A quadcopter's folding arm is closed from above, at z 17.1 mm, by a second half that keeps a 7 mm motor can down and cool under 0.15 N of lift (x along the open arm from the fold axis, z from the ground). The lower half offers an 8.8 mm hub, a 5.4 mm beam, an 8.5 mm pod at x 17, a 1.34 mm hole at (8, -1.2) and, 4.3 mm beyond the motor's axis, a springy loop with a 3.2 mm opening up to z 19.9. The arm turns on a 3.4 mm post under a ceiling at z 20.5, and the lower half's 4.9 mm sleeve keeps the leads off that post up to z 19.45; two 0.5 mm leads with a 3.2 x 3.7 x 1.25 mm plug leave the hub's top toward a fixed gate, at 180° from the open arm and 63° from the folded one. The can ends at z 24.8, and a 2.6 mm propeller neck turns above it from z 25.3, under a wider hub at z 27.4; 800,000 a year.

The gate wanders from 180° to 63° as the arm folds, so the hub's lid is open from 42° to 205°, with over 20° to spare at each end. Over the first 58° it is open right through to the post's bore, which lets the plug pass on edge before the halves are closed. The rest of the bore is the upper journal, with 0.05 mm of play on the radius, and the lid stops 0.15 mm below the ceiling.

Round the motor stands a cage of four posts, 2 to 2.4 mm wide. A straight seat, 2.9 mm long and 0.04 mm tight, centres the can, and a lid 0.2 mm above keeps it down. The windows start at z 22.7. The lid is trimmed between the posts, so the mould forms them from above without slides. A collar with a 3.3 mm bore clears the propeller's neck by 0.35 mm.

A ramped lug snaps into the loop, and a 1.2 mm peg locates the beam. Moulded PA6 with 0.65 mm walls keeps the half light and tough.

The model, in CadQuery:

```python
"""Upper arm."""

import math
import cadquery as cq

ARM = 17  # fold axis to rotor axis
DRAFT = 0.6
CAP_Z = 20.5
HUB_R = 4.4
END_PLAY = 0.15
POST_R = 1.7
PIVOT_PLAY = 0.05  # on the radius
SLEEVE_R = 2.45
ARM_WALL, HUB_WALL = 0.65, 0.7
ARM_SEAM = 17.1
BEAM_HALF = 2.7
BEAM_DRAFT = 2
BEAM_EDGE_R = 0.25
ARM_TOP = CAP_Z - END_PLAY
POD_R = 4.25
LOOP_BAR = 1.3
LOOP_TOP = 21.2
LUG_HALF, LUG_OUT, LUG_RAMP = 1.45, 0.45, 1.6
SILL_Z, CAGE_TOP, CAGE_POST, LID_FLAT = 22.7, 26.2, 2.1, 3.05
BLEND_R = 1.5  # from beam to pod
COLLAR_R, COLLAR_TOP, COLLAR_BORE_R = 2.3, 27, 1.65
PEG_AT, PEG_D, PEG_L = (8, -1.2), 1.2, 1.6
WIRE_WAY = (42, 205)  # degrees of the hub's lid that are open
PLUG_WAY = 58  # for its first degrees it is open through to the post's bore, on the side that flight and landing don't load
MOTOR_D = 7
MOTOR_L = 16
MOTOR_Z = 8.8
MOTOR_TOP = MOTOR_Z + MOTOR_L
BORE_R, SEAT_L = MOTOR_D / 2 - 0.02, 2.9  # the straight seat that centres the can in the cage


def sector(r, start, end, z0, z1):
    def at(degrees):
        a = math.radians(degrees)
        return r * math.cos(a), r * math.sin(a)

    return (
        cq.Workplane("XY", origin=(0, 0, z0))
        .lineTo(*at(start))
        .threePointArc(at((start + end) / 2), at(end))
        .close()
        .extrude(z1 - z0)
    )


def turned(*points):
    """A solid of revolution about z through (radius, z) points."""
    return cq.Workplane("XZ").polyline(points).close().revolve(360, (0, 0, 0), (0, 1, 0))


def peg(r, z0, z1, draft=DRAFT):
    """A round boss or bore that narrows from z0 to z1."""
    return turned((0, z0), (r, z0), (r - abs(z1 - z0) * math.tan(math.radians(draft)), z1), (0, z1))


def block(x0, x1, y0, y1, z0, z1, draft=0.0):
    """A rib or pocket that narrows from z0 to z1."""
    return (
        cq.Workplane("XY", origin=((x0 + x1) / 2, (y0 + y1) / 2, z0))
        .rect(abs(x1 - x0), abs(y1 - y0))
        .extrude(z1 - z0, taper=draft)
    )


def beam(half, z_end):
    """The beam between hub and pod, from the arm's seam up to z_end."""
    lean = abs(z_end - ARM_SEAM) * math.tan(math.radians(BEAM_DRAFT))
    section = (
        cq.Sketch()
        .polygon([(-half, ARM_SEAM), (half, ARM_SEAM), (half - lean, z_end), (lean - half, z_end), (-half, ARM_SEAM)])
        .vertices(">Y")
        .fillet(BEAM_EDGE_R)
    )
    return cq.Workplane("YZ").placeSketch(section).extrude(ARM)


def blend(z_end):
    """The fillets between the beam's sides and the pod, from the arm's seam up to z_end."""
    length = POD_R + 2 * BLEND_R
    plan = (
        cq.Sketch()
        .push([(ARM, 0)])
        .circle(POD_R - 0.005)
        .push([(ARM - length / 2, 0)])
        .rect(length, 2 * BEAM_HALF - 0.01)
        .reset()
        .clean()
        .vertices(cq.selectors.BoxSelector((ARM - POD_R, -BEAM_HALF, -1), (ARM, BEAM_HALF, 1)))
        .fillet(BLEND_R)
    )
    return (
        cq.Workplane("XY", origin=(0, 0, ARM_SEAM))
        .placeSketch(plan)
        .extrude(z_end - ARM_SEAM, taper=BEAM_DRAFT + 0.1)
    )


def upper_arm_room():
    w, lid = ARM_WALL, MOTOR_TOP + 0.2
    bore = turned((0, ARM_SEAM), (BORE_R + 0.3, ARM_SEAM), (BORE_R + 0.11, ARM_SEAM + 0.3), (BORE_R + 0.06, lid - SEAT_L - 0.2),
                  (BORE_R, lid - SEAT_L), (BORE_R, lid), (0, lid))
    return (
        peg(HUB_R - HUB_WALL, ARM_SEAM, ARM_TOP - w - 0.15)
        .union(beam(BEAM_HALF - w, ARM_TOP - w - 0.15))
        .cut(peg(POD_R, ARM_SEAM, ARM_TOP).translate((ARM, 0, 0)))
        .union(bore.translate((ARM, 0, 0)))
    )


def cage_windows():
    """Four windows between the posts, open from above."""
    window = block(CAGE_POST / 2 - 0.05, 2 * POD_R, CAGE_POST / 2 - 0.05, 2 * POD_R, CAGE_TOP + 0.1, SILL_Z, 3)
    window = window.cut(peg(BORE_R - 0.05, SILL_Z - 1, CAGE_TOP + 1))
    # the lid's straight edges
    flat = block(LID_FLAT, BORE_R, -CAGE_POST * 0.7, CAGE_POST * 0.7, CAGE_TOP + 0.1, MOTOR_TOP, 3)
    window = window.union(flat.rotate((0, 0, 0), (0, 0, 1), 45))
    windows = window
    for angle in (90, 180, 270):
        windows = windows.union(window.rotate((0, 0, 0), (0, 0, 1), angle))
    return windows


def wire_way():
    """The opening in the hub's lid through which the leads leave the arm, with the keyhole that their plug passes on edge."""
    sill = ARM_TOP - ARM_WALL - 0.2
    return (
        sector(HUB_R + 1, *WIRE_WAY, sill, ARM_TOP)
        .cut(peg(SLEEVE_R, ARM_SEAM, ARM_TOP + 1, 0))
        .union(sector(HUB_R, WIRE_WAY[0], WIRE_WAY[0] + PLUG_WAY, sill, ARM_TOP))
    )


def latch_lug():
    top = LOOP_TOP - LOOP_BAR - 0.15
    return turned(
        (POD_R - 0.3, ARM_SEAM), (POD_R - 0.02, ARM_SEAM), (POD_R + LUG_OUT, ARM_SEAM + LUG_RAMP), (POD_R + LUG_OUT, top), (POD_R - 0.3, top)
    ).intersect(block(0, 2 * POD_R, -LUG_HALF, LUG_HALF, ARM_SEAM, top + 0.1, DRAFT))


def make_upper_arm():
    cage = (
        peg(POD_R, ARM_SEAM, CAGE_TOP)
        .faces(">Z")
        .edges()
        .fillet(0.45)
        .union(peg(COLLAR_R, CAGE_TOP, COLLAR_TOP, 3))
        .cut(peg(COLLAR_BORE_R, MOTOR_TOP, COLLAR_TOP, 0))
        .cut(cage_windows())
        .union(latch_lug())
    )
    arm = (
        peg(HUB_R, ARM_SEAM, ARM_TOP)
        .union(beam(BEAM_HALF, ARM_TOP))
        .union(blend(ARM_TOP - 0.25))
        .union(cage.translate((ARM, 0, 0)))
        .cut(upper_arm_room())
        .cut(peg(POST_R + PIVOT_PLAY, ARM_TOP - 1, ARM_TOP, 0))
        .cut(wire_way())
    )
    r = PEG_D / 2
    tip = ARM_SEAM - PEG_L
    boss = peg(r + 0.45, ARM_SEAM, ARM_TOP - 0.3, 0)
    pin = turned((0, tip), (r - 0.25, tip), (r, tip + 0.3), (r, ARM_SEAM), (0, ARM_SEAM))
    return arm.union(boss.translate((*PEG_AT, 0))).union(pin.translate((*PEG_AT, 0)))


result = make_upper_arm()
```
